A removable casting tray needs a floor on which a 250 x 200 mm agarose gel is poured at 60 °C, run under buffer, and then viewed on a 302 nm ultraviolet table without being moved off. Two side walls 9.5 mm thick are cemented on top, their inner faces 200 mm apart. Gates in guides 6.4 mm wide, centred 128.2 mm either side of the middle, seal on its upper face. In the tank it rests on a level platform 165 mm long, between walls 225 mm apart. Studs 12 mm in diameter reach 9 mm in from those walls, 148 mm either side of the middle and with their axes about level with the platform; they stop the floor lengthwise, and it must find its way down between them. Fingers lift it by both ends, about 1.3 kg with a thick gel. 400 a year.

Viewing in place decides the material: an acrylic grade that passes ultraviolet, 6.35 mm thick, routed from sheet so that the faces stay as cast and clear.

The width is 200 + 2 x 9.5 = 219 mm, flush with the sides and 3 mm clear of each tank wall. The length is 276 mm. That leaves 6.6 mm of floor beyond each gate's guide, and 5.5 mm between each bevelled end and the nearest stud. Each end overhangs the platform by 55.5 mm, which is where the fingers go.

The lower edge of each end is bevelled, 2.5 mm along the underside and 4.3 mm up the end. This widens the gap to the studs to 6.5 mm at the bottom edge, so the floor is led down between them. About 2 mm of square edge remains above the bevel. The upper face stays plain, because the gates seal on it.

The model, in OpenSCAD:

```openscad
// Tray floor. Underside up. The bevels of its ends lead the tray down between the studs.

$fn = 96;

THIN = 6.35;
SHEET = 9.5;
GEL_W = 200;
TRAY_L = 276;
TRAY_W = GEL_W + 2 * SHEET;
BEVEL_W = 2.5;                            // under the tray's ends
BEVEL_ANGLE = 30;
BEVEL_H = BEVEL_W / tan(BEVEL_ANGLE);

module floor_profile() {
    polygon([
        [-TRAY_L / 2, 0],
        [TRAY_L / 2, 0],
        [TRAY_L / 2, THIN - BEVEL_H],
        [TRAY_L / 2 - BEVEL_W, THIN],
        [-TRAY_L / 2 + BEVEL_W, THIN],
        [-TRAY_L / 2, THIN - BEVEL_H]
    ]);
}

rotate([90, 0, 0])
    linear_extrude(height = TRAY_W, center = true)
        floor_profile();
```
